Needed 100 times a year: the turning half of a prosthetic hand's wrist, fixed under the palm and set by the wearer's other hand against 1.3 to 2 N m of friction. Heights count from the joint face, where it meets a 37 mm tube. The tube's spigot, 27.88 mm across and 17 mm tall, stands inside this part. It carries two greased O-rings, 28.7 mm across before they are squeezed, at 2.9 and 6.5 mm, and at 10 mm a groove 24.4 mm across and 2.65 mm wide, by which the hand is kept on under a 200 N pull. The palm's flat face lies 24 mm up. It has a 12.4 mm centring recess, 2.7 mm deep, and three M3 inserts on a 10 mm radius, 120° apart. A 3 mm stop pin on a 12 mm radius must hang down to 15.5 mm, and cables in a 9 mm bush pass up the middle.

The O-rings need a smooth round bore that is true to the spigot, so this is a turned part in 6061-T6, hard anodised for running on the tube.

The bore is 28 mm and the outside 37 mm, matching the tube. The bore's mouth opens to 29 mm, wider than the unsqueezed O-rings, so they slide in without being cut.

Six M2.5 countersunk screws reach through the 4.5 mm wall into the spigot's groove. A 200 N pull puts 33 N on each, and about 2.9 mm of thread is left under each head. Their holes lie above the upper O-ring, which never has to pass them.

The top flange is 6.5 mm thick. It takes the three M3 heads in counterbores, the press-fitted stop pin with a set screw that locks it, and a 12 mm pilot for the palm. Twelve flutes, 1.2 mm deep, give the fingers a hold just above the joint and leave 2.8 mm of wall at the bore's widened mouth.

The model, in OpenSCAD:

```openscad
// Wrist stub. Screwed under the palm; it turns on the tube's spigot. The joint face lies at z = 69.

$fn = 96;

eps = 0.01;

PRESS = 0.02;
PALM_Z = 93;
TUBE_D = 37;
TUBE_TOP = 69;
SPIGOT_D = 28;
STUB_FLANGE = 6.5;
STUB_PILOT = 12;
STUB_PILOT_H = 1.5;
WRIST_HOLE = 9;
STUB_SCREW_R = 10;
STUB_SCREW_ANGLES = [114, 234, 354];
STUB_SCREW_SEAT = 3.5;
STUB_HEAD_ROOM = 6;
FLUTES = 12;
FLUTE_ANGLE = 9;
FLUTE_D = 6;
FLUTE_DEPTH = 1.2;
FLUTE_H = 6.5;
KEEPER_Z = 79;
KEEPER_ANGLES = [-126, -96, -66, 54, 84, 114];  // screws whose tips run in the spigot's groove
STOP_R = 12;
STOP_D = 3;
STOP_ANGLE = -85;
STOP_SCREW_Z = 90.3;  // the set screw under the palm locks the stop pin
WRIST_THREAD = 2.5;
WRIST_HEAD = 5.6;
M3_HOLE = 3.2;


// A place at a radius and an angle around the wrist's axis.
module polar(radius, angle, z) {
    rotate([0, 0, angle]) translate([radius, 0, z]) children();
}

// A place on the wrist whose Z points outward.
module radial(angle, radius, z) {
    polar(radius, angle, z) rotate([0, 90, 0]) children();
}

module stub_profile() {
    outer = TUBE_D / 2;
    bore = SPIGOT_D / 2;
    ceiling = PALM_Z - STUB_FLANGE;
    top = PALM_Z + STUB_PILOT_H;
    polygon([
        [bore + 0.5, TUBE_TOP],
        [outer - 0.3, TUBE_TOP],
        [outer, TUBE_TOP + 0.3],
        [outer, PALM_Z - 0.3],
        [outer - 0.3, PALM_Z],
        [STUB_PILOT / 2, PALM_Z],
        [STUB_PILOT / 2, top - 0.4],
        [STUB_PILOT / 2 - 0.4, top],
        [WRIST_HOLE / 2, top],
        [WRIST_HOLE / 2, ceiling],
        [bore, ceiling],
        [bore, TUBE_TOP + 1.3]
    ]);
}

module keeper_hole() {
    depth = 6;
    translate([0, 0, -depth]) cylinder(d = WRIST_THREAD, h = depth + eps);
    translate([0, 0, -WRIST_HEAD / 2])
        cylinder(r1 = 0, r2 = WRIST_HEAD / 2 + eps, h = WRIST_HEAD / 2 + eps);
}

module stub_screw_hole() {
    translate([0, 0, -eps]) {
        cylinder(d = M3_HOLE, h = STUB_FLANGE + 2 * eps);
        cylinder(d = STUB_HEAD_ROOM, h = STUB_FLANGE - STUB_SCREW_SEAT + eps);
    }
}

module stub() {
    stop_screw_depth = TUBE_D / 2 - STOP_R - 0.5;

    difference() {
        rotate_extrude() stub_profile();

        for (i = [0 : FLUTES - 1])
            polar((TUBE_D + FLUTE_D) / 2 - FLUTE_DEPTH, FLUTE_ANGLE + i * 360 / FLUTES, TUBE_TOP - eps)
                cylinder(d = FLUTE_D, h = FLUTE_H + eps);

        for (a = KEEPER_ANGLES)
            radial(a, TUBE_D / 2, KEEPER_Z) keeper_hole();

        for (a = STUB_SCREW_ANGLES)
            polar(STUB_SCREW_R, a, PALM_Z - STUB_FLANGE) stub_screw_hole();

        polar(STOP_R, STOP_ANGLE, PALM_Z - STUB_FLANGE - eps)
            cylinder(d = STOP_D - PRESS, h = STUB_FLANGE + 2 * eps);

        radial(STOP_ANGLE, TUBE_D / 2 - stop_screw_depth, STOP_SCREW_Z)
            cylinder(d = WRIST_THREAD, h = stop_screw_depth + eps);
    }
}

stub();
```
